Each end of a dosing pump's soft tube needs a piece that joins it to the user's fitting and anchors it in the pump's wall.
- Tube: thermoplastic rubber, 1.6 mm bore and 1.6 mm wall; other bores up to 2.4 mm should also fit. It pulls with up to 19 N and must seal at 1 bar without a clamp.
- Fitting: a flangeless 1/4-28 UNF male nut, whose ferrule seals on a flat floor 6.4 to 8.5 mm down. It is tightened to 0.15 N m while the other hand holds this piece.
- Wall: a slot 6.3 mm wide, open at the top, with a round bottom of 8.3 mm. In front of it is a recess 1 mm deep, 9.9 mm across with flats 8.5 mm apart. Behind the recess the wall is 1.9 mm thick at the slot's bottom and 1.4 mm at the top. The tube's pull draws the piece into the recess. It must not turn there.
- Liquids: water, ethanol, dilute bleach.
- 10,000 a year.

The liquid touches this piece, so I choose medical polypropylene, which stands all three liquids. At 10,000 a year it is moulded, with an unscrewing core for the thread.

The port is 8 mm deep with a flat floor. The body round it is 9.6 mm across with flats 8.2 mm apart. It fills the wall's recess with 0.3 mm of play and gives the fingers a hold while the fitting is tightened. It is 11.5 mm long, so most of it stands in front of the wall. The neck, 8 mm with flats 6 mm apart, drops into the slot and cannot turn.

The barb's crest is 2.7 mm, so even a 2.4 mm bore has to stretch over it. Behind it a straight 2.2 mm stem lets a small tube close in again and grip. A 2.4 mm bore does not hold on it, though: it touches only the last 0.6 mm of the cone, about 5 mm², with 0.3 N/mm² at most, so it is pressed on with under 2 N against a pull of up to 19 N. So the mould also has jaws and a cone insert for a second barb with a 4 mm crest, a 3.3 mm stem and a 2.4 mm tip, which stretches that tube as much as this one stretches the 1.6 mm tube. There the tube touches the whole cone and the straight stem, about 47 mm², with some 0.5 N/mm², so it is pressed on with about 23 N. Soft rubber on polypropylene has a friction of roughly 0.5 to 1, so that holds 12 to 23 N against the 19 N. The pull draws it tighter on the stem, but I don't count on that: before the mould is made, a turned sample of this barb has to hold the wet tube at 19 N, and if the tube slips, the stem gets longer. The program builds the barb for the 1.6 mm tube, or the second one with TUBE_BORE set to 2.4. The mould's jaws part behind the crest, so the sealing cone has no seam. The bore is 1.0 mm through the barb and 1.2 mm before it, which keeps the thin core pin short.

CAD program (CadQuery, mm):

```python
"""Adapter. Along z: the shoulder lies at z = 0, the port below it and the barb above."""

import math

import cadquery as cq

DRAFT = 0.75
PORT_D = 6.35
PORT_DEEP = 8
PORT_HOLE = 1.2
ADAPTER_D, ADAPTER_AF, ADAPTER_L, SHANK_D, SHANK_AF, SHANK_L = 9.6, 8.2, 11.5, 8, 6, 3
TUBE_BORE = 1.6  # 2.4 builds the second barb, for the larger tube
BARB_D, TIP_D, STEM_D = {1.6: (2.7, 1.6, 2.2), 2.4: (4, 2.4, 3.3)}[TUBE_BORE]
BARB_L, BARB_BORE, STEM_L, STEM_R = 5, 1, 2.8, 0.5


def flatted(workplane, d, af):
    """A circle with a flat on either side, toward +x and -x."""
    x, y = af / 2, math.sqrt(d**2 - af**2) / 2
    return (
        workplane.moveTo(x, -y)
        .lineTo(x, y)
        .threePointArc((0, d / 2), (-x, y))
        .lineTo(-x, -y)
        .threePointArc((0, -d / 2), (x, -y))
        .close()
    )


# The drafted body, from its narrow lower end up to the shoulder
inset = 2 * ADAPTER_L * math.tan(math.radians(DRAFT))
lower = flatted(cq.Workplane("XY", origin=(0, 0, -ADAPTER_L)), ADAPTER_D - inset, ADAPTER_AF - inset)
body = flatted(lower.workplane(offset=ADAPTER_L), ADAPTER_D, ADAPTER_AF).loft()

shank = flatted(cq.Workplane("XY"), SHANK_D, SHANK_AF).extrude(SHANK_L)

barb = (
    cq.Workplane("XZ", origin=(0, 0, SHANK_L))
    .moveTo(0, -1)
    .lineTo(STEM_D / 2 + 2 * STEM_R, -1)  # either barb's root stays within the shank's flats
    .lineTo(STEM_D / 2 + 2 * STEM_R, 0)
    .lineTo(STEM_D / 2 + STEM_R, 0)
    .tangentArcPoint((STEM_D / 2, STEM_R), relative=False)
    .lineTo(STEM_D / 2, STEM_L)
    .lineTo(BARB_D / 2, STEM_L)
    .lineTo(TIP_D / 2, BARB_L)
    .lineTo(0, BARB_L)
    .close()
    .revolve(360, (0, 0), (0, 1))
)

result = (
    body.union(shank)
    .union(barb)
    .faces("<Z")
    .workplane(origin=(0, 0, 0))
    .cboreHole(PORT_HOLE, PORT_D, PORT_DEEP, ADAPTER_L + SHANK_L - 1)  # 1/4-28 UNF port
    .faces("<Z")
    .workplane(origin=(0, 0, 0))
    .cskHole(BARB_BORE, PORT_D + 0.5, 90)
)
```
